On the rear axle of a small belt-driven car, one pulley needs a spacer to keep it in line with its partner in front.

- Datum: outer face of the frame wall, distances outward along the axle.
- The pulley's inner face belongs at 6.85 mm when the axle is in the middle of its 0.6 mm end float. At one end of the float the spacer may touch the wall.
- Axle: plain steel rod, 1.985 to 2.035 mm, turning in a 2.2 mm hole in the wall. The spacer turns with it and must not creep along it.
- A battery box hangs over this spot, 8.1 mm above the axle's centre.
- It rubs on nickel-plated steel now and then, at up to 1,160 rpm.
- No drive torque passes through it.
- 50,000 a year.

The spacer fills the distance to the pulley less half the float: 6.85 − 0.3 = 6.55 mm. It carries no torque, so it needs no strong plastic. HDPE is cheap and slides well on plated steel.

It is a plain moulded tube, 5 mm across at the running end, with slight draft toward the other. That bears on the wall well outside the 2.2 mm hole and stays far below the box.

The bore slides on at 2.05 mm and grips over the last 2 mm. HDPE is soft and relaxes, so the land is 1.92 mm, a mean of 0.09 mm under the rod. Lead-ins of 0.3 mm at both ends help the rod in.

The model, in CadQuery:

```python
"""Collar. z = 0 is the running end, 0.3 mm outside the wall's outer face in mid-float; z runs outward to the pulley."""

import cadquery as cq

DRAFT = 0.6  # degrees, on the outside; the bore has none
LEAD_IN = 0.3
SLIP_BORE, PRESS_BORE = 2.05, 1.94
END_FLOAT = 0.6
COLLAR_D, COLLAR_BORE, COLLAR_GRIP = 5, 1.92, 2  # soft, so a little tighter than PRESS_BORE, which is for harder plastics
CHANNEL_W = 22.5
PULLEY_W = 3.8
BELT_X = 20  # one belt on each side, this far from the car's middle
GEAR_X = CHANNEL_W / 2 + END_FLOAT / 2
COLLAR_L = BELT_X - PULLEY_W / 2 - GEAR_X


def turned(corners):
    """A solid of revolution about z from corners (radius, z)."""
    return cq.Workplane("XZ").polyline(corners).close().revolve(360, (0, 0, 0), (0, 1, 0))


def pressed_bore(z0, z1, grip, d=PRESS_BORE):
    """The room of a hub's bore: a lead-in at each end, a slip fit from z0, and the land that grips at z1."""
    slip, land, end = SLIP_BORE / 2, d / 2, z1 - LEAD_IN
    return turned([(0, z0), (slip + LEAD_IN, z0), (slip, z0 + LEAD_IN), (slip, end - grip - LEAD_IN), (land, end - grip), (land, end),
                   (land + LEAD_IN, z1), (0, z1)])


collar = (
    cq.Workplane("XY")
    .circle(COLLAR_D / 2)
    .extrude(COLLAR_L, taper=DRAFT)
    .cut(pressed_bore(0, COLLAR_L, COLLAR_GRIP, COLLAR_BORE))
)

result = collar
```
